- One wall of a cage that guides a vertical ram on a moving carriage, so mass counts. 60 a year.
- Datum: the ram's axis (u = 0, along the beam) and the carriage plate's top (h = 0). The cage is 300 high.
- Two guide blocks on the inner side, centred at u = 0, h = 50 and 250, each with four M5 threads on 32 (u) × 36 (h). A 4.5 mm shim lies between; the threads are 6 deep.
- Cross walls meet the inner face at u = −84.5 to −72.5 and 48 to 68. M5 threads in their edges at u = −78.5 and 62, h = 21, 107, 193, 279; 6 mm dowels on the same lines at h = 258.
- From below: M6 screws at u = −42 and 23, 6 mm dowels at −62 and 45.
- In a sudden stop the lower block pushes along the plate with about 4.2 kN.
- The wall must be square to the others within the dowels' fit.

A flat plate screwed to its neighbours needs no pattern or fixture, which suits 60 a year. It is 12 mm 6061, 152.5 × 300 mm, milled on both faces because the guide blocks take their line from it.

All M5 heads sink 5.5 mm into the outer face. At the blocks that leaves 6.5 mm under the head, so an M5 × 16 passes the shim and enters the block by 5 mm. Four screws at about 7 kN each, with a friction of 0.15, hold 4.2 kN. That is no more than the load, so there is no margin and it has to be tested.

A window of 78 × 136 mm between the blocks saves 0.34 kg and stays 9 mm clear of the counterbores. The lower edge has two M6 threads. The dowel holes are finished only when the cage stands square and tight, through both parts at once, because separately drilled holes wouldn't line up for a press fit.

The part in FreeCAD (millimetres):

```python
"""Cage outer plate."""

import FreeCAD as App
import Part
from FreeCAD import Vector

PITCH = {3: 0.5, 4: 0.7, 5: 0.8, 6: 1, 8: 1.25, 12: 1.75}
CORE = {3: 2.5, 4: 3.3, 5: 4.2, 6: 5, 8: 6.8, 12: 10.2}
CLEAR = {3: 3.4, 4: 4.5, 5: 5.5, 6: 6.6, 8: 9}
COUNTERBORE = {5: 9.5, 6: 11, 8: 14}
SINK = {5: 5.5, 6: 6.5, 8: 8.5}
GUIDE_H = 30
BLOCK_ACROSS = 32
BLOCK_ALONG = 36
DOWEL_SEAT = 5.98
DOWEL_GRIP = 12
SEAT_DEPTH = 2
RAM_W = 80
RAM_SEAT = RAM_W / 2 - SEAT_DEPTH
PLATE_T, CORNER_R = 12, 7
SHIM_T = 4.5
CAGE_H, CAGE_BACK = 300, 68  # the cage's sizes count from the ram's centre line and the deck
CAGE_LEFT = -RAM_SEAT - GUIDE_H - SHIM_T
CAGE_FRONT = CAGE_LEFT - PLATE_T
CAGE_SEAMS = (CAGE_FRONT + PLATE_T / 2, CAGE_BACK - PLATE_T / 2)
WINDOW_W, WINDOW_H, Z_BLOCKS = 78, 136, (50, 250)
OUTER_SCREWS = (21, 107, 193, 279)
SIDE_FEET = (-42, 23)
SIDE_DOWELS = (-62, 45)
SEAM_DOWEL_Z = 258
DOWN = Vector(0, 0, -1)
NEAR = Vector(0, -1, 0)


def pair(apart, middle=0):
    return (middle - apart / 2, middle + apart / 2)


def grid(across, along, z=0, x=0, y=0):
    return [Vector(u, v, z) for u in pair(across, x) for v in pair(along, y)]


def drill(shape, points, way, d, depth):
    """Holes from points on a face that looks along way."""
    return shape.cut([Part.makeCylinder(d / 2, depth, p, way * -1) for p in points])


def tap_blind(shape, points, way, m, depth):
    shape = drill(shape, points, way, m, depth)
    return drill(shape, points, way, CORE[m], depth + 3 * PITCH[m])


def ream_blind(shape, points, way):
    return drill(shape, points, way, DOWEL_SEAT, DOWEL_GRIP + 2)


def counterbore(shape, points, way, m, through):
    shape = drill(shape, points, way, CLEAR[m], through)
    return drill(shape, points, way, COUNTERBORE[m], SINK[m])


def bottom_edge(spots, t):
    return [Vector(u, 0, t / 2) for u in spots]


OUTER_HOLES = [Vector(y, z, 0) for y in CAGE_SEAMS for z in OUTER_SCREWS]
SEAM_DOWELS = [Vector(y, SEAM_DOWEL_Z, 0) for y in CAGE_SEAMS]


def cage_wall(u0, u1):
    """A cage plate with its window."""
    wall = Part.makeBox(u1 - u0, CAGE_H, PLATE_T, Vector(u0, 0, 0))
    window = Part.makeBox(WINDOW_W, WINDOW_H, PLATE_T, Vector(-WINDOW_W / 2, (CAGE_H - WINDOW_H) / 2, 0))
    corners = [e for e in window.Edges if abs(e.CenterOfMass.z - PLATE_T / 2) < 1e-6]
    return wall.cut(window.makeFillet(CORNER_R, corners))


def z_block_holes(w):
    return [p for z in Z_BLOCKS for p in grid(BLOCK_ACROSS, BLOCK_ALONG, w, y=z)]


plate = cage_wall(CAGE_FRONT, CAGE_BACK)
plate = counterbore(plate, z_block_holes(0), DOWN, 5, PLATE_T)
plate = counterbore(plate, OUTER_HOLES, DOWN, 5, PLATE_T)
plate = tap_blind(plate, bottom_edge(SIDE_FEET, PLATE_T), NEAR, 6, 16)
plate = ream_blind(plate, bottom_edge(SIDE_DOWELS, PLATE_T), NEAR)
plate = drill(plate, SEAM_DOWELS, DOWN, DOWEL_SEAT, PLATE_T)

result = plate.removeSplitter()
Part.show(result)
```
